- Gives a very light driven wheel its grip on dry office paper.
- From the wheel's axis: the floor is 4.0 mm away; a six-armed star with its tips on a 6.68 mm circle centres the rim; a flat disc, 7.4 mm across with a band from 6.0 mm outward, backs it on one side.
- One wheel carries about 0.4 mN and the other 0.24 mN. Both are driven in pushes, 20 a second, with more torque than plain friction can hold.
- The axle should hardly rise and fall as the wheel rolls: less than 0.02 mm.
- Used dry and indoors.
- The robots need 20 a year, with changes likely between batches.

At 0.4 mN or less a smooth edge would simply spin, so the rim has pointed spikes that can catch in the paper's fibres. How well they bite has to be tried. Laser-cut 0.05 mm aluminium foil lets the spikes change from batch to batch without tooling.

There are 45 spikes on an 8.0 mm circle, 0.56 mm apart. Between two spikes the axle sinks by 4 × (1 − cos 4°) = 0.01 mm, half of what is allowed. The spikes are 0.3 mm deep, and their roots are rounded to 0.04 mm and end level with the 7.4 mm backing disc, which supports them right up to the root.

The bore is 6.7 mm, an easy fit over the star's tips. That leaves a ring of foil about 0.35 mm wide under the spikes, all of it on the disc's band and glued.

The model, in build123d:

```python
"""Spiked rim."""

import math
from build123d import *

FOIL = 0.05  # aluminium
KERF = 0.08  # the laser's finest focus, and so the narrowest slot
CORNER_R = KERF / 2  # inside corners of cut foil: here the spikes' roots
WHEEL_D = 8.0
SPIKES = 45
SPIKE_ROOT_D = 7.35
RIM_BORE = 6.7


def polar(r, degrees):
    return r * math.cos(math.radians(degrees)), r * math.sin(math.radians(degrees))


corners = [polar((SPIKE_ROOT_D if k % 2 else WHEEL_D) / 2, 90 + k * 180 / SPIKES) for k in range(2 * SPIKES)]
with BuildPart() as part:
    with BuildSketch() as sketch:
        Polygon(*corners, align=None)
        fillet(sketch.vertices().sort_by_distance((0, 0, 0))[:SPIKES], CORNER_R)
        Circle(RIM_BORE / 2, mode=Mode.SUBTRACT)
    extrude(amount=FOIL)

result = part.part
```
